Between a welding robot's tool flange and the insulating disc of its torch mount, the screw circles do not match. Bridge them, and let no screw reach through toward the torch, which is live.

Zero at the flange's face, z outward. The flange follows ISO 9409-1-40-4-M6: four M6 threads, 8 deep, on a 40 circle at 45°, a 25 mm recess 6 deep, and a 6 mm dowel at radius 20, at 0°, that stands out by 5. The insulating disc is 60 mm across. It has a 25 mm spigot, 2.5 long, and is held by four M4 screws on a 46 circle, at 0° and every 90°, which reach 7 mm into this part.

The load is 6 kg, with its centre 100 mm ahead and 80 off the axis; allow double for braking. 300 a year.

The part is round and centred at both ends, so it is turned from 6061 bar, 60 mm across to match the disc, then drilled and tapped. A 5 mm spigot enters the flange's recess, and a 3 mm recess takes the disc's spigot.

Two separate sets of screws keep the torch isolated. The M6 heads are sunk 8 deep and end 2 mm below the face, under the insulating disc. The M4 threads stop inside the metal.

Thickness follows from the dowel, which lies almost in line with one M4 thread. Its hole is 6 deep and the thread is drilled 10.4 deep from the other side; at 18 mm, 1.6 is left between their flat bottoms as drawn, and about 0.5 between the cones that 118° drills leave. That still keeps the holes apart, and neither dowel nor screw reaches the wall. The dowel's hole is 6.1 wide, since the spigot does the centring.

Braking brings 15 N m, or 4 × 15 / (4 × 0.04) = 375 N on the worst M6.

CAD program (build123d, mm):

```python
"""Sensor adapter."""

import math
from typing import NamedTuple
from build123d import *

PITCH = {3: 0.5, 4: 0.7, 5: 0.8, 6: 1, 8: 1.25, 10: 1.5, 12: 1.75, 16: 2, 20: 2.5}
TAP_DRILL = {3: 2.5, 4: 3.3, 5: 4.2, 6: 5, 8: 6.8, 10: 8.5, 12: 10.2, 16: 14, 20: 17.5}
CLEAR = {3: 3.4, 4: 4.5, 5: 5.5, 6: 6.6, 8: 9, 10: 11, 12: 13.5, 16: 18}
LEAD_IN = 0.6  # chamfer of seats
RING_LEAD, RING_LEAD_ANGLE = 2.5, 30  # lead-in of the bores that an O-ring slides into
PILOT_PLAY = 0.04
MIDDLE = [(0, 0)]


def top(z, x=0, y=0):
    return Plane((x, y, z), (1, 0, 0), (0, 0, 1))


def under(z, x=0, y=0):
    return Plane((x, y, z), (1, 0, 0), (0, 0, -1))


def polar(r, angle):
    return r * math.cos(math.radians(angle)), r * math.sin(math.radians(angle))


def circle_of(pcd, count, start=0):
    return [polar(pcd / 2, start + 360 * k / count) for k in range(count)]


class Holes(NamedTuple):
    """Like holes in one face, whose z points out of the metal."""

    face: Plane
    spots: list
    d: float
    depth: float
    kind: str = "drilled"  # or tapped, reamed, seat (a close bore with a lead-in), ringed (a seat for an O-ring), pocket
    through: bool = False

    @property
    def lead(self):
        """Width and depth of the chamfer at the mouth."""
        return {"seat": (LEAD_IN, LEAD_IN), "ringed": (RING_LEAD * math.tan(math.radians(RING_LEAD_ANGLE)), RING_LEAD)}.get(self.kind)

    @property
    def drill_depth(self):
        return self.depth + 2 * PITCH[self.d] if self.kind == "tapped" and not self.through else self.depth

    def places(self, above=0):
        return [self.face.location * Pos(x, y, above) for x, y in self.spots]


def tapped(face, spots, m, depth, through=False):
    return Holes(face, spots, m, depth, "tapped", through)


def clearance(face, spots, m, depth):
    return Holes(face, spots, CLEAR[m], depth, "drilled", True)


def seat(face, d, depth, spots=MIDDLE):
    return Holes(face, spots, d, depth, "seat")


def pocket(face, d, depth, spots=MIDDLE):
    return Holes(face, spots, d, depth, "pocket")


def cut(*groups):
    """Takes groups of holes out of the part that is being built. Through holes run out 1 past their depth."""
    for holes in groups:
        r, end = holes.d / 2, holes.depth + holes.through
        wall = [(r + holes.lead[0], 0), (r, -holes.lead[1])] if holes.lead else [(r, 0)]
        wall.append((r, -end))
        if holes.drill_depth > holes.depth:
            wall += [(TAP_DRILL[holes.d] / 2, -end), (TAP_DRILL[holes.d] / 2, -holes.drill_depth)]
        tool = Solid.revolve(Face(Wire.make_polygon([(x, 0, z) for x, z in [(0, 0), *wall, (0, wall[-1][1])]])), 360, Axis.Z)
        with Locations(*holes.places()):
            add(tool, mode=Mode.SUBTRACT)


def outline(points, plane=Plane.XY):
    """A face through corners (x, y) or (x, y, radius)."""
    with BuildSketch() as sketch:
        with BuildLine():
            Polyline(*[p[:2] for p in points], close=True)
        make_face()
        for p in points:
            if len(p) > 2:
                fillet(sketch.vertices().sort_by_distance(p[:2])[0], p[2])
    face = sketch.face()
    return plane * (face if face.normal_at().Z > 0 else -face)


def turned(points, face=Plane.XY, mode=Mode.ADD):
    """Revolves corners (r, z) or (r, z, radius) about a face's z."""
    return revolve(outline(points, Plane(face.origin, face.x_dir, -face.y_dir)), Axis(face.origin, face.z_dir), mode=mode)


TOOL_SPOTS, TOOL_DOWEL = circle_of(40, 4, 45), [(20, 0)]  # ISO 9409-1-40-4-M6
MOUNT_D = 60
ADAPTER_T = 18
MOUNT_PILOT = 25
INSULATOR_SPOTS = circle_of(46, 4)


def spigot(length, play=PILOT_PLAY):
    r = (MOUNT_PILOT - play) / 2
    return [(r - 0.5, -length), (r, 0.5 - length), (r, 0)]


ADAPTER_OUTSIDE = [*spigot(5), (MOUNT_D / 2 - 0.5, 0), (MOUNT_D / 2, 0.5), (MOUNT_D / 2, ADAPTER_T)]
ADAPTER_RECESS = seat(top(ADAPTER_T), MOUNT_PILOT, 3)
ADAPTER_HOLES, ADAPTER_SINKS = clearance(top(ADAPTER_T), TOOL_SPOTS, 6, ADAPTER_T), pocket(top(ADAPTER_T), 11, 8, TOOL_SPOTS)
ADAPTER_THREADS, ADAPTER_DOWEL = tapped(top(ADAPTER_T), INSULATOR_SPOTS, 4, 9), Holes(under(0), TOOL_DOWEL, 6.1, 6)

with BuildPart() as adapter:
    turned([(0, ADAPTER_OUTSIDE[0][1]), *ADAPTER_OUTSIDE, (0, ADAPTER_T)])
    cut(ADAPTER_RECESS, ADAPTER_HOLES, ADAPTER_SINKS, ADAPTER_THREADS, ADAPTER_DOWEL)

result = adapter.part
```
